Design the holder for a control unit on the front of a laser cabinet: a box 246 mm wide, 120 mm deep and 176 mm high, about 3 kg, leaning 17° forward. A nurse lifts it out upwards by hand, with up to 75 mm of lift, and it must stay put when the cabinet is wheeled over sills.

Datum: the middle of the box's rear top edge, with directions along the box. A ledge on the cabinet has its front 4 mm behind the datum and its top 19 mm below it. It has two M5 threads, 80 mm to each side and 24 mm behind the datum.

Measured level and plumb instead, the cabinet's slightly bowed front wall lies 119 mm behind the datum in the middle and 124 mm towards its sides. The ledge is 268 mm wide at its front and a little wider behind; its underside lies 59 mm below the datum at the front and 64 mm at the wall, which it meets on a 7 mm radius. A 50 mm webbing strap runs round the cabinet, its middle 114 mm below the datum, and can pull your part against that wall. The box is wiped with disinfectant. 120 a year.

One sheet of 2 mm 5052 aluminium does the whole job. It bends on a 2 mm radius without cracking and needs no tool at 120 a year.

The back plate ends in a hook that lies on the ledge and takes the two M5 screws. Those alone would leave the lower half free to swing, so two wings run back to the cabinet's wall. They are trimmed plumb to bear on it, although the box leans. Each wing has two upright slots, 56 × 4 mm, and the strap loops round the bar between them.

The box stands on a floor with 2 mm of play on each side. A front lip 68 mm high stops it sliding out forwards, yet clears within the 75 mm of lift. Low side tabs, 16 mm high, keep the foot in place. On their own they would let the tall box tip sideways, so two cheeks, 50 mm high, hold it near the top.

The model, in FreeCAD:

```python
"""Cradle. Screwed on the ledge (NOSE) by its hook; its wings bear on the cabinet's wall (TOWER) and take the strap, and two cheeks high on its back keep the box (CASE) from rolling out."""

import FreeCAD as App
import Part
from FreeCAD import Vector

CLEAR = {2: 2.2, 2.5: 2.9, 3: 3.4, 4: 4.5, 5: 5.5, 6: 6.6, 8: 8.4, 12: 12.5}
TOWER = [(0, 166, 154, 0, 85, 175, 85), (400, 166, 154, 0, 85, 175, 85), (500, 171, 151, 2, 66, 168, 68),
         (620, 177, 146, 4, 48, 160, 50), (700, 180, 141, 5, 38, 155, 40), (770, 180, 141, 5, 38, 155, 40),
         (865, 182, 134, 6, 24, 150, 28), (1005, 181, 120, 6, 22, 146, 25), (1200, 165, 100, 6, 22, 138, 25)]
CASE_AT, CASE_LEAN = Vector(0, -260, 849), 17             # rear top edge of the control unit
NOSE_DROP = 19
NOSE_SCREW_X = 80
NOSE_SCREW_Y = 24
STRAP_Z = 735
STRAP_W = 50
STRAP_YS = (-200, -186)
STRAP_SLOT = 4
CASE_W = 246
CASE_D = 120
CASE_H = 176
CRADLE_T, CRADLE_PLAY, CRADLE_FRONT, CRADLE_HOOK, CRADLE_WING_X, CRADLE_WING_ZS, CRADLE_TAB = 2, 2, 66, 28, 136, (-166, -88), (50, 14)
CRADLE_WING_TOP, CRADLE_CHEEK_ZS, CRADLE_CHEEK = 780, (-80, -30), 20
RIGHT = Vector(1, 0, 0)
LEFT = Vector(-1, 0, 0)
BACK = Vector(0, 1, 0)
UP = Vector(0, 0, 1)
DOWN = Vector(0, 0, -1)
CASE = App.Placement(CASE_AT, App.Rotation(RIGHT, CASE_LEAN))


def slab(xs, ys, zs):
    """A box between two values on each axis."""
    return Part.makeBox(*(abs(b - a) for a, b in (xs, ys, zs)), Vector(min(xs), min(ys), min(zs)))


def drill(d, depth, place):
    """A hole down from a place."""
    return Part.makeCylinder(d / 2, depth, place, DOWN)


def fold(parts, start, width, t, r, angle):
    """Adds a bend to a sheet that lies on the plane start and ends at its x axis; gives the plane on which the sheet goes on."""
    hinge = Vector(0, 0, t + r if angle > 0 else -r)
    half = App.Placement(Vector(), App.Rotation(RIGHT, angle / 2), hinge)
    turn = App.Placement(Vector(), App.Rotation(RIGHT, angle), hinge)
    a, b = Vector(-width / 2, 0, 0), Vector(-width / 2, 0, t)
    edge = Part.Wire([
        Part.Arc(a, half.multVec(a), turn.multVec(a)).toShape(),
        Part.LineSegment(turn.multVec(a), turn.multVec(b)).toShape(),
        Part.Arc(turn.multVec(b), half.multVec(b), b).toShape(),
        Part.LineSegment(b, a).toShape(),
    ])
    bend = Part.Face(edge).extrude(Vector(width, 0, 0))
    parts.append(bend.transformed(start.toMatrix()))
    return start * turn


def flange(parts, start, width, t, r, angle, length, corner=2):
    """A bend and the straight leg after it; gives the leg's plane."""
    leg = fold(parts, start, width, t, r, angle)
    sheet = Part.makeBox(width, length, t, Vector(-width / 2, 0, 0))
    if corner:
        ends = [e for e in sheet.Edges if e.BoundBox.ZLength > t / 2 and e.CenterOfMass.y > length / 2]
        sheet = sheet.makeFillet(corner, ends)
    parts.append(sheet.transformed(leg.toMatrix()))
    return leg


def edge_of(point, outward, up=UP):
    """The plane at a sheet's edge from which a bend starts."""
    return App.Placement(point, App.Rotation(outward.cross(up), outward, up, "ZXY"))


def strap_slot(y, z, length, width):
    """An upright slot through the whole width of the case."""
    r = width / 2
    h = length / 2 - r
    x = -CASE_W
    a, b = Vector(x, y - r, z - h), Vector(x, y + r, z - h)
    c, d = Vector(x, y + r, z + h), Vector(x, y - r, z + h)
    wire = Part.Wire([
        Part.Arc(a, Vector(x, y, z - h - r), b).toShape(),
        Part.LineSegment(b, c).toShape(),
        Part.Arc(c, Vector(x, y, z + h + r), d).toShape(),
        Part.LineSegment(d, a).toShape(),
    ])
    return Part.Face(wire).extrude(Vector(2 * CASE_W, 0, 0))


def tower_row(z):
    """The tower's sizes at a height, on curves through the rows that never overshoot them."""
    rates = [[(v - u) / (b[0] - a[0]) for u, v in zip(a, b)] for a, b in zip(TOWER, TOWER[1:])]
    slopes = [rates[0], *([2 * p * q / (p + q) if p * q > 0 else 0 for p, q in zip(a, b)] for a, b in zip(rates, rates[1:])), rates[-1]]
    k = max(i for i, row in enumerate(TOWER[:-1]) if row[0] <= z)
    h = TOWER[k + 1][0] - TOWER[k][0]
    t = (z - TOWER[k][0]) / h
    return [(1 + 2 * t) * (1 - t) ** 2 * a + t * (1 - t) ** 2 * h * p + t * t * (3 - 2 * t) * b + t * t * (t - 1) * h * q
            for a, b, p, q in zip(TOWER[k], TOWER[k + 1], slopes[k], slopes[k + 1])][1:]


def nose_screws(z):
    return [Vector(hand * NOSE_SCREW_X, NOSE_SCREW_Y, z) for hand in (-1, 1)]


CRADLE_FLOOR = -CASE_H - CRADLE_T
WING_BACK = -tower_row(STRAP_Z)[1] + tower_row(STRAP_Z)[2] - 0.4    # where the wings bear on the tower

t, r, y = CRADLE_T, CRADLE_T, CRADLE_PLAY
top, low, wide, wing = -NOSE_DROP - r, -CASE_H + r, CASE_W / 2 - t, CRADLE_WING_X - t - r
right = [(wide, low), (wide, CRADLE_WING_ZS[0]), (wing, CRADLE_WING_ZS[0]), (wing, CRADLE_WING_ZS[1]), (wide, CRADLE_WING_ZS[1]), (wide, top)]
points = [Vector(x, y, z) for x, z in right + [(-x, z) for x, z in right[::-1]]]
back = Part.Face(Part.makePolygon(points + points[:1])).extrude(BACK * t)

parts = []
flange(parts, edge_of(Vector(0, y, top), UP, BACK), 2 * wide, t, r, 90, CRADLE_HOOK)
floor = flange(parts, edge_of(Vector(0, y, low), DOWN, BACK), 2 * wide, t, r, -90, CASE_D + 2 * y - 2 * r, 0)
front = floor * App.Placement(Vector(0, CASE_D + 2 * y - 2 * r, 0), App.Rotation())
flange(parts, front, 2 * wide, t, r, -90, CRADLE_FRONT, 4)
for way in (LEFT, RIGHT):
    start = way * (CASE_W / 2 + y - r) + Vector(0, -CASE_D / 2, CRADLE_FLOOR)
    parts.append(slab((way.x * wide, start.x), (start.y - CRADLE_TAB[0] / 2, start.y + CRADLE_TAB[0] / 2), (CRADLE_FLOOR, -CASE_H)))
    flange(parts, edge_of(start, way), CRADLE_TAB[0], t, r, 90, CRADLE_TAB[1])
    parts.append(slab((way.x * wide, start.x), (y, y + t), CRADLE_CHEEK_ZS))
    flange(parts, edge_of(Vector(start.x, y, sum(CRADLE_CHEEK_ZS) / 2), way, BACK), CRADLE_CHEEK_ZS[1] - CRADLE_CHEEK_ZS[0], t, r, -90, CRADLE_CHEEK, 4)
    flange(parts, edge_of(way * wing + Vector(0, y, sum(CRADLE_WING_ZS) / 2), way, BACK), CRADLE_WING_ZS[1] - CRADLE_WING_ZS[0], t, r, 90, CASE_D, 0)
cradle = back.multiFuse(parts).removeSplitter()

for place in nose_screws(t - NOSE_DROP):
    cradle = cradle.cut(drill(CLEAR[5], t, place))

across = (-CASE_W, CASE_W)
cuts = [
    slab(across, (WING_BACK, WING_BACK + CASE_D), (STRAP_Z - 2 * STRAP_W, STRAP_Z + 2 * STRAP_W)),
    slab(across, (STRAP_YS[0], STRAP_YS[0] + CASE_D), (CRADLE_WING_TOP, CRADLE_WING_TOP + STRAP_W)),
]
cuts += [strap_slot(slot, STRAP_Z, STRAP_W + 6, STRAP_SLOT) for slot in STRAP_YS]
upright = CASE.inverse().toMatrix()
for tool in cuts:
    cradle = cradle.cut(tool.transformed(upright))

result = cradle.removeSplitter()
Part.show(result)
```
